One person lowers a sewer crawler on a rope hooked into an M8 eye bolt, and this piece holds the bolt beside the tail connector. It is clamped on an M16 spigot, in a 5 mm gap between a 24 x 26 mm link and a connector shell 38 mm across; the bolt points rearward along that shell, with a ring 18 mm across and nuts 15 mm over their corners on both sides of the piece. The rope pulls rearward with up to 400 N, sewage covers everything, and 60 are needed a year.

The gap fixes the thickness at 5 mm, and everything else is a flat outline, so the plate is laser cut from 316 sheet and tumbled to take off the sharp edges. It needs no coating that a rope hook could chip.

A 42 mm disc with a 16.3 mm hole covers the clamped faces. A lug 17 mm wide carries the bolt in an 8.4 mm hole, 30 mm from the centre. There the bolt's ring clears the shell by 30 - 9 - 19 = 2 mm, and the lever stays short.

The rope bends the plate over the shell's edge, 11.6 mm from the bolt. On a section about 20 mm wide, 400 x 11.6 / 84 gives 55 MPa, roughly a quarter of what 316 bears before it yields. Fillets of 4 mm join lug and disc.

CAD program (build123d, mm):

```python
"""Eye plate."""

from math import hypot
from build123d import *

EYE_PLATE_T, EYE_PLATE_D, EYE_Y, EYE_LUG_D, EYE_HOLE = 5, 42, -30, 17, 8.4
SHELL_THREAD = 16


def outline(*corners):
    """A closed sketch through corners (a, b), or (a, b, chamfer)."""
    points = []
    for before, here, after in zip(corners[-1:] + corners[:-1], corners, corners[1:] + corners[:1]):
        spot = Vector(*here[:2])
        if len(here) > 2:
            points += [spot + (Vector(*other[:2]) - spot).normalized() * here[2] for other in (before, after)]
        else:
            points.append(spot)
    with BuildSketch() as sketch:
        Polygon(*points, align=None)
    face = sketch.sketch.face()
    return face if face.normal_at().Z > 0 else -face


def section(*corners):
    """The half section of a round piece about Z, through corners (diameter, z) or (diameter, z, chamfer)."""
    return Plane.XZ * outline(*((d / 2, *rest) for d, *rest in corners))


def cut_round(places, *corners):
    tool = Solid.revolve(section((0, corners[0][1]), *corners, *([(0, corners[-1][1])] if corners[-1][0] else [])), 360, Axis.Z)
    add([place * tool for place in places], mode=Mode.SUBTRACT)


def drilled(places, d, top, bottom):
    cut_round(places, (d, top), (d, bottom))


def eye_plate_outline():
    with BuildSketch() as sketch:
        with BuildLine():
            CenterArc((0, 0), EYE_PLATE_D / 2, 0, 360)
        make_face()
        with Locations((EYE_Y / 2, 0)):
            SlotCenterToCenter(-EYE_Y, EYE_LUG_D)
        fillet([v for v in sketch.vertices() if abs(hypot(v.X, v.Y) - EYE_PLATE_D / 2) < 0.01 and v.X < -10], 4)
    return sketch.sketch.face()


with BuildPart() as plate:
    extrude(eye_plate_outline(), EYE_PLATE_T)
    drilled([Location()], SHELL_THREAD + 0.3, EYE_PLATE_T, 0)
    drilled([Pos(EYE_Y, 0, 0)], EYE_HOLE, EYE_PLATE_T, 0)

result = plate.part
```
